The drum of a conveyor's tail pulley turns a belt 355.6 mm wide, which pulls on it with 2 × 700 = 1,400 N and can bring a 90 kg tote over it, and should keep that belt near the middle, though it may drift 35 mm to either side and must still be carried. The drum idles at 38 rpm, 16 hours a day, on two discs 142.4 mm across and 6.35 mm thick, whose outer faces are 413.5 mm apart, and it turns between two cheeks 439.5 mm apart. The belt's underside runs 76.2 mm above the axis, and a straight guard lip along the drum stands 79.5 mm from the axis, where the gap must be 5 mm or less over the whole length; 300 drums are needed a year.

A belt climbs toward the largest diameter, so the drum is crowned: 152.4 mm across over its middle third, falling to 150.8 mm at both ends. The crown is kept to 0.8 mm on the radius, which opens the gap at the guard lip from 3.3 to only 4.1 mm.

The length, 425.5 mm, is the belt's width plus 35 mm of drift on each side, and leaves 7 mm to each cheek.

S235 tube is sawn to length and its outside turned to the crown. The bore of 142.8 mm slips over the discs with 0.4 mm to spare. The wall is 4.8 mm in the middle and 4.0 mm at the ends, where the discs are welded in. Bending doesn't decide it: belt and tote together load it with √(1,400² + 883²) = 1,655 N, which makes about 95 N m between the discs, and on a section of 79,600 mm³ that is 1.2 MPa.

The model, in OpenSCAD:

```openscad
// Tail shell.

$fn = 192;

INCH = 25.4;
PULLEY_D = 6 * INCH;
PULLEY_L = 16.75 * INCH;
CROWN = 0.8;
TAIL_SHELL_WALL = 4.8;
eps = 0.01;

// A pulley's face: straight in its middle third, falling toward both ends.
module crowned(d) {
    r = d / 2;
    z = PULLEY_L / 2;
    rotate_extrude()
        polygon([[0, -z], [r - CROWN, -z], [r, -z / 3], [r, z / 3], [r - CROWN, z], [0, z]]);
}

d = PULLEY_D;
wall = TAIL_SHELL_WALL;

difference() {
    crowned(d);
    cylinder(r = d / 2 - wall, h = PULLEY_L + 2 * eps, center = true);
}
```
